Inside the lifter's 300 x 200 mm steel cabinet, the switchgear needs a carrier that can be wired on the bench and then put in as one unit.

Four M4 posts, 10 mm high, stand on the cabinet's back in a rectangle of 210 x 140 mm; take its centre as datum, u to the right and v up. The inverter, 68 x 144 mm and 0.8 kg, is held by two M4 screws at u 52, v ±66. A 124 mm rail for the other devices has M4 screws at u -93 and -3, v 0. An earth wire needs an M4 screw on bare metal near the lower edge. Nuts behind the carrier can't be reached once it is in, and the lifter gets knocked about. Thirty a year.

Since nobody can hold a nut behind it, the plate itself carries the threads. At 4 mm thick it gives an M4 screw more than five turns, which a thin sheet would not.

The outline is 230 x 160 mm with 4 mm corners. That covers the inverter and rail and leaves 10 mm from each fixing hole's centre to the edges. The four fixing holes are 4.5 mm, for some play on the posts.

Five M4 threads take the inverter, the rail and the earth screw, which sits at u 0, v -68 in the free strip at the bottom.

Galvanised DX51D needs no paint, so the earth terminal meets conducting metal without scraping. The blank and clearance holes are cut by laser; the threaded holes are drilled in a jig and tapped.

CAD program (build123d, mm):

```python
"""Mounting plate."""

from collections import namedtuple
from build123d import *

Hole = namedtuple("Hole", "at along d depth thread tap_depth", defaults=(None, 0))
Thread = namedtuple("Thread", "d pitch core")
Z = Vector(0, 0, 1)
LOW = (Align.CENTER, Align.CENTER, Align.MIN)
CUT = Mode.SUBTRACT
M4 = Thread(4, 0.7, 3.3)
CLEAR = {3: 3.4, 4: 4.5, 5: 5.5, 6: 6.6, 8: 9, 10: 11}
MOUNTING_PLATE = (230, 160)
MOUNTING_T = 4
MOUNTING_SCREWS = [(u, v) for u in (-105, 105) for v in (-70, 70)]
INVERTER_U = 52
INVERTER_SCREWS = (-66, 66)
RAIL_U = -48
RAIL_SCREWS = (-45, 45)
PLATE_EARTH = (0, -68)


def frame_at(origin, z_dir=Z, x_dir=None):
    return Plane(Vector(origin), x_dir=x_dir, z_dir=z_dir).location


def rod(d, start, end, mode=Mode.ADD):
    """A cylinder between two points, or between two heights on the z axis."""
    a, b = (Vector(p) if isinstance(p, (tuple, Vector)) else Z * p for p in (start, end))
    with Locations(frame_at(a, b - a)):
        Cylinder(d / 2, (b - a).length, align=LOW, mode=mode)


def outline(points, r=0, plane=Plane.XY):
    with BuildSketch() as sketch:
        Polygon(*points, align=None)
        if r:
            fillet(sketch.vertices(), r)
    face = sketch.face()
    return plane * (face if face.normal_at().Z > 0 else -face)


def block(xs, ys, zs, r=0, mode=Mode.ADD):
    """A box between limits, its edges along z rounded by r."""
    corners = [(xs[0], ys[0]), (xs[1], ys[0]), (xs[1], ys[1]), (xs[0], ys[1])]
    extrude(outline(corners, r, Plane.XY.offset(min(zs))), abs(zs[1] - zs[0]), mode=mode)


def span(size, middle=0):
    return middle - size / 2, middle + size / 2


def turned(points, at=Location(), mode=Mode.ADD):
    """A profile of (diameter, z) revolved about z."""
    face = at * outline([(d / 2, z) for d, z in points], plane=Plane.XZ)
    revolve(face, Axis.Z.located(at), mode=mode)


def tapped(at, along, thread, depth, tap_depth=None):
    return Hole(at, along, thread.core, depth, thread, tap_depth or depth)


def drill(holes):
    """Drilled holes with the drill's point; threads are plain, at the major diameter."""
    for hole in holes:
        place = frame_at(hole.at, hole.along)
        turned([(0, -1), (hole.d, -1), (hole.d, hole.depth), (0, hole.depth + 0.3 * hole.d)], place, CUT)
        if hole.thread:
            turned([(0, -1), (hole.thread.d, -1), (hole.thread.d, hole.tap_depth), (0, hole.tap_depth)], place, CUT)


def through(points, d, t):
    for u, v in points:
        rod(d, (u, v, -1), (u, v, t + 1), CUT)


MOUNTING_HOLES = [tapped((u, v, MOUNTING_T), -Z, M4, MOUNTING_T + 2) for u, v in [*((INVERTER_U, v) for v in INVERTER_SCREWS), *((RAIL_U + u, 0) for u in RAIL_SCREWS), PLATE_EARTH]]

with BuildPart() as plate:
    block(span(MOUNTING_PLATE[0]), span(MOUNTING_PLATE[1]), (0, MOUNTING_T), 4)
    through(MOUNTING_SCREWS, CLEAR[4], MOUNTING_T)
    drill(MOUNTING_HOLES)

result = plate.part
```
